A simulator cockpit needs a floor plate that ties its equipment to the beams below. From the cockpit's middle, x ahead and y to the left, the beams take M6 screws at y = 0 and x = −590, −300, 110, 350 and 600, and at x = 0, y = ±230. Seat bolts M8 pass through at x = −480 and −140, y = ±236. On top stand a 5.5 kg computer, 280 × 300 mm, centred at x = −420 on four M6 screws at x = −566 and −274, y = ±125, and a pedal set with four M6 screws at x = 300 and 580, y = ±135, which must also fit 60 and 120 mm further back. A radio takes two M4 screws at x = −75, y = ±51, and a sensor board four M3 posts at x = −230 and −170, y = ±40. On the left, two M6 bolts pass through at x = −330 and −290, y = 236, for the bracket of the rider's stop button. Below hang two 5 kg batteries at x = 200, y = ±125, in brackets with eight M6 screws at x = 87.5 and 312.5, y = ±67.5 and ±182.5, and two 80 mm fans at x = −370, y = ±105 that draw air from the computer. The frame leaves a circle of 675 mm radius, and 660 mm on the middle line. Loads reach 1.7 g in any direction. Twelve a year.

So many things screw on here that thread depth matters more than strength. A 6 mm plate of 6061 gives an M6 thread one full diameter, so equipment fixes from one side without nuts. Laser cutting makes the outline and openings in one pass; threads and countersinks follow.

The plate runs from x = −615 to 630. It is 520 mm wide under seat and computer and narrows to 340 mm at the front, where the round frame closes in.

Three pairs of windows, beside the beam on the middle line, take out 1.7 kg where nothing is fixed. Two 76 mm openings let the fans draw through the plate, and two 40 mm holes pass the leads. The pedals get three sets of threads 60 mm apart, so they move by changing holes. Screws into the beams and fans are countersunk, which leaves the top flat for the cases.

CAD program (CadQuery, mm):

```python
"""Floor."""

import cadquery as cq

FLOOR_T = 6
FLOOR_OUTLINE = [(-615, 260), (60, 260), (630, 170)]
FLOOR_WINDOWS = ((-487, 115, 126, 150), (-135, 125, 110, 130), (460, 78, 250, 84))  # place and size, either side of the keel, under computer, seat and pedals
KEEL_SCREWS, CROSS_SCREW, FLOOR_WAYS = (-590, -300, 110, 350, 600), 230, ((-225, 110), (-225, -110))
FLOOR_WAY_D = 40  # for the leads of batteries and fans
SEAT_MIDDLE = -370
SEAT_HALF = 200
SEAT_STEP, SEAT_PLACES = 40, 4  # the seat moves forward in steps; SEAT_MIDDLE is its rearmost place
SEAT_TRAVEL = (SEAT_PLACES - 1) * SEAT_STEP
BRACKET_MIDDLE = SEAT_MIDDLE + SEAT_TRAVEL / 2
BRACKET_BOLT = 36
BRACKET_SPAN = 340
STOP_SCREWS = 20
PEDAL_BOLTS = ((300, 135), (580, 135))
PEDAL_PLACES = (0, -60, -120)  # with the seat's steps, 760 to 1000 from hip to pedal
COMPUTER, COMPUTER_AT = (280, 300, 80), (-420, 0)
BATTERY = (197, 165, 170)
BATTERY_AT = (200, 125)
HOLD_FOOT = 24
SENSOR_BOARD, SENSOR_AT = (70, 90), (-200, 0)
BALL_RADIO, BALL_RADIO_AT = (60, 90, 35), (-75, 0)
FAN_BORE = 76
FAN_SCREWS = 71.5
FAN_AT = (-370, 105)
EAR = 12
BOARD_HOLE_IN = 5
CLEAR = {3: 3.4, 4: 4.5, 5: 5.5, 6: 6.6, 8: 9, 10: 11}


def ear_holes(high, x=0, y=0):
    return [(x, y + side * (high + EAR) / 2) for side in (-1, 1)]


def case_holes(size, at=(0, 0)):
    return [(at[0] + i * (size[0] + EAR) / 2, at[1] + j * (size[1] / 2 - 25)) for i in (-1, 1) for j in (-1, 1)]


def fan_holes(at=(0, 0)):
    return [(at[0] + i * FAN_SCREWS / 2, at[1] + j * FAN_SCREWS / 2) for i in (-1, 1) for j in (-1, 1)]


FLOOR_SINKS = [(x, 0) for x in KEEL_SCREWS] + [(0, side * CROSS_SCREW) for side in (-1, 1)]
OUTRIGGERS = [BRACKET_MIDDLE + i * BRACKET_SPAN / 2 for i in (-1, 1)]
BRACKET_HOLES = [(x, side * (SEAT_HALF + BRACKET_BOLT)) for side in (-1, 1) for x in OUTRIGGERS]
STOP_HOLES = [(BRACKET_MIDDLE + i * STOP_SCREWS, SEAT_HALF + BRACKET_BOLT) for i in (-1, 1)]
FANS = [(FAN_AT[0], side * FAN_AT[1]) for side in (1, -1)]
FAN_SINKS = [hole for at in FANS for hole in fan_holes(at)]
RADIO_TAPS = ear_holes(BALL_RADIO[1], *BALL_RADIO_AT)
PEDAL_TAPS = [(x, side * y) for x, y in PEDAL_BOLTS for side in (-1, 1)]
BATTERIES = [(BATTERY_AT[0], side * BATTERY_AT[1]) for side in (-1, 1)]
HOLD_HOLES = [(i * (BATTERY[0] / 2 + HOLD_FOOT - 10), j * (BATTERY[1] / 2 - 25)) for i in (-1, 1) for j in (-1, 1)]
BATTERY_TAPS = [(x + dx, y + dy) for x, y in BATTERIES for dx, dy in HOLD_HOLES]
COMPUTER_TAPS = case_holes(COMPUTER, COMPUTER_AT)


def floor_taps():
    pedals = [(x + back, y) for x, y in PEDAL_TAPS for back in PEDAL_PLACES]
    return {6: pedals + BATTERY_TAPS + COMPUTER_TAPS, 4: RADIO_TAPS, 3: board_holes(SENSOR_BOARD, SENSOR_AT)}


def floor_plate():
    plate = (
        cq.Workplane("XY")
        .polyline(FLOOR_OUTLINE + [(x, -y) for x, y in reversed(FLOOR_OUTLINE)])
        .close()
        .extrude(-FLOOR_T)
        .edges("|Z")
        .fillet(25)
    )
    for x, y, long, wide in FLOOR_WINDOWS:
        windows = (
            cq.Workplane("XY")
            .pushPoints([(x, y), (x, -y)])
            .rect(long, wide)
            .extrude(-FLOOR_T)
            .edges("|Z")
            .fillet(20)
        )
        plate = plate.cut(windows)
    return (
        plate
        .pushPoints(FLOOR_WAYS).hole(FLOOR_WAY_D)
        .pushPoints(BRACKET_HOLES).hole(CLEAR[8])
        .pushPoints(STOP_HOLES).hole(CLEAR[6])
        .pushPoints(FANS).hole(FAN_BORE)
    )


def board_holes(size, at=(0, 0)):
    return [(at[0] + i * (size[0] / 2 - BOARD_HOLE_IN), at[1] + j * (size[1] / 2 - BOARD_HOLE_IN)) for i in (-1, 1) for j in (-1, 1)]


floor = (
    floor_plate()
    .pushPoints(FLOOR_SINKS).cskHole(CLEAR[6], 2 * 1.12 * 6, 90)
    .pushPoints(FAN_SINKS).cskHole(CLEAR[4], 2 * 1.12 * 4, 90)
)
for thread, places in floor_taps().items():
    floor = floor.pushPoints(places).hole(thread)

result = floor
```
